Under the tail of a farm drone sit a hose manifold and the back of a camera, open to flung seed and mud. Please design a cover for them.

Use the underside of the tail's floor as z = 0, with x measured rearward from the drone's centre.
- Camera: 84 mm wide, 29 mm deep, from x 314 to 346, looking rearward.
- Manifold: centred at x = 288, 24 x 44 mm, 20 mm deep. A 6 mm hose leaves it to each side.
- Another 6 mm hose runs out rearward at y = −62.
- Bosses in the floor at (320, ±100) take 3.5 mm tapping screws, 11 mm deep.
- The battery slides past at x = 259, and the leg sockets begin 130 mm to either side.

It carries no load beyond seed impact and a washing hose, and comes off when a hose is changed. Quantity: 20,000 a year.

This is a light shield, so I make it a 2 mm PC-ABS tray, injection moulded in one pull. It is 40 mm deep, which covers the 29 mm camera with room for leads and hose bends. It runs from x 268 to 347 and 122 mm to each side, clear of battery and leg sockets. The lower edge is bevelled.

Notches in the rim let things out without threading them through holes. One, 30 mm deep, fits round the camera; a 16 mm one passes the rear hose and two of 22 mm pass the side hoses. The tray can therefore be taken off with every hose still connected. It is a splash and seed shield, not a seal. The lowest notch ends 8 mm above the inside of the tray's bottom, so without drains up to 0.12 litre of wash water would stand in it. Two 8 mm holes through the bottom, at (300, ±60), let it out; the same pull forms them.

The two screws sit at the top of hollow wells, 12.4 mm outside, with only 2 mm of plastic under their heads. A 13 mm screw then reaches the boss, where one from the tray's bottom would have to be about 50 mm long. Inside corners are rounded 0.8 mm.

The part in build123d (millimetres):

```python
"""Rear belly."""

import math
from build123d import *

CUT = Mode.SUBTRACT
DRAFT = 1
SIDES = (1, -1)


def sin(a):
    return math.sin(math.radians(a))


def tan(a):
    return math.tan(math.radians(a))


def both_sides(half):
    return half + [(c[0], -c[1], *c[2:]) for c in reversed(half)]


def paired(*spots):
    """Each spot and its mirror image across y = 0."""
    return [(x, s * y) for x, y in spots for s in SIDES]


TAIL_X = 350
COVER_T = 2
REAR_BELLY = both_sides([(347, 52, 20), (341, 122, 16), (268, 122, 14)])
BELLY_H = 40
REAR_BELLY_SCREWS = paired((320, 100))
MANIFOLD_X = 288
HOSE_Y = -62  # the hose that runs out rearward
DRAINS, DRAIN_D = paired((300, 60)), 8  # let out the wash water that comes in by the notches


def anticlockwise(corners):
    return corners if sum(a[0] * b[1] - a[1] * b[0] for a, b in zip(corners, corners[1:] + corners[:1])) > 0 else corners[::-1]


def outline(corners, on=Plane.XY):
    """A sketch through corners (u, v) or (u, v, radius)."""
    corners, ends, edges = anticlockwise(corners), [], []
    points = [Vector(*c[:2]) for c in corners]
    for before, corner, after, c in zip(points[-1:] + points[:-1], points, points[1:] + points[:1], corners):
        back, ahead, radius = (before - corner).normalized(), (after - corner).normalized(), c[2] if len(c) > 2 else 0
        half = back.get_angle(ahead) / 2
        ends.append([corner + leg * (radius / tan(half)) for leg in (back, ahead)])
        if radius:
            edges.append(Edge.make_three_point_arc(ends[-1][0], corner + (back + ahead).normalized() * (radius / sin(half) - radius), ends[-1][1]))
    edges += [Edge.make_line(a[1], b[0]) for a, b in zip(ends, ends[1:] + ends[:1])]
    return on * Face(Wire(edges))


def inset(corners, by):
    """The outline moved inward; its radii follow."""
    corners, moved = anticlockwise(corners), []
    for a, b, c in zip(corners[-1:] + corners[:-1], corners, corners[1:] + corners[:1]):
        into, away = Vector(b[0] - a[0], b[1] - a[1]).normalized(), Vector(c[0] - b[0], c[1] - b[1]).normalized()
        step = Vector(-into.Y - away.Y, into.X + away.X) * (by / (1 + into.dot(away)))
        radius = max(b[2] - math.copysign(1, into.cross(away).Z) * by, min(b[2], 0.4)) if len(b) > 2 and b[2] else 0
        moved.append((b[0] + step.X, b[1] + step.Y, radius))
    return moved


def pad(corners, z0, z1, draft=DRAFT, on=Plane.XY, mode=Mode.ADD):
    """An extrusion that narrows from z0 toward z1."""
    foot = outline(corners, on.offset(z0))
    if draft:
        return loft([foot, outline(inset(corners, abs(z1 - z0) * tan(draft)), on.offset(z1))], ruled=True, mode=mode)
    return extrude(foot, abs(z1 - z0), dir=(on.z_dir * (z1 - z0)).normalized(), mode=mode)


def stack(levels, mode=Mode.ADD):
    """A ruled loft through (z, outline) levels."""
    return loft([outline(corners, Plane.XY.offset(z)) for z, corners in levels], ruled=True, mode=mode)


def posts(spots, d, z0, z1, draft=DRAFT, on=Plane.XY, mode=Mode.ADD):
    """Round bosses or cored holes, d across at z0, that narrow toward z1."""
    high = abs(z1 - z0)
    feet = [Plane(on.from_local_coords((x, y, z0)), on.x_dir, on.z_dir * (z1 - z0)) for x, y in spots]
    add([Solid.make_cone(d / 2, d / 2 - high * tan(draft), high, foot) if draft else Solid.make_cylinder(d / 2, high, foot) for foot in feet], mode=mode)


def cove(part, radius, where=lambda edge: True):
    """Rounds the sharp inside corners."""
    beside = {}
    for face in part.faces():
        for edge in face.edges():
            beside.setdefault(edge, []).append(face.normal_at(edge @ 0.5))
    fillet([e for e, n in beside.items() if n[0].get_angle(n[-1]) > 30 and n[0].cross(n[-1]).dot(e % 0.5) < 0 and where(e)], radius)


def belly_body(plan, wall, top=0):
    return stack([(-BELLY_H + wall, inset(plan, 9 + 0.4 * wall)), (-BELLY_H + 7 + 0.4 * wall, inset(plan, 2 + wall)), (top, inset(plan, wall))], Mode.PRIVATE)


def belly_notches(nose):
    """For the camera and for the hoses."""
    return [pad([(-45, 1), (-43, -30, 6), (43, -30, 6), (45, 1)], nose - 16, nose + 5, 0, Plane.YZ, Mode.PRIVATE),
            pad([(HOSE_Y - 7, 1), (HOSE_Y - 6, -16, 5), (HOSE_Y + 6, -16, 5), (HOSE_Y + 7, 1)], nose - 16, nose + 5, 0, Plane.YZ, Mode.PRIVATE),
            pad([(MANIFOLD_X - 12, 1), (MANIFOLD_X - 11, -22, 5), (MANIFOLD_X + 11, -22, 5), (MANIFOLD_X + 12, 1)], -130, 130, 0, Plane.XZ, Mode.PRIVATE)]


plan = REAR_BELLY
nose = TAIL_X
screws = REAR_BELLY_SCREWS

with BuildPart() as belly:
    add(belly_body(plan, 0))
    add(belly_body(plan, COVER_T, 0.1), mode=CUT)
    posts(screws, 12.4, 0, 1 - BELLY_H, -DRAFT)
    posts(screws, 8.6, -COVER_T, -BELLY_H, -DRAFT, mode=CUT)
    cove(belly.part, 0.8)
    posts(screws, 4, 0, -COVER_T, mode=CUT)
    posts(DRAINS, DRAIN_D, COVER_T - BELLY_H, -BELLY_H, mode=CUT)
    add(belly_notches(nose), mode=CUT)

result = belly.part
```
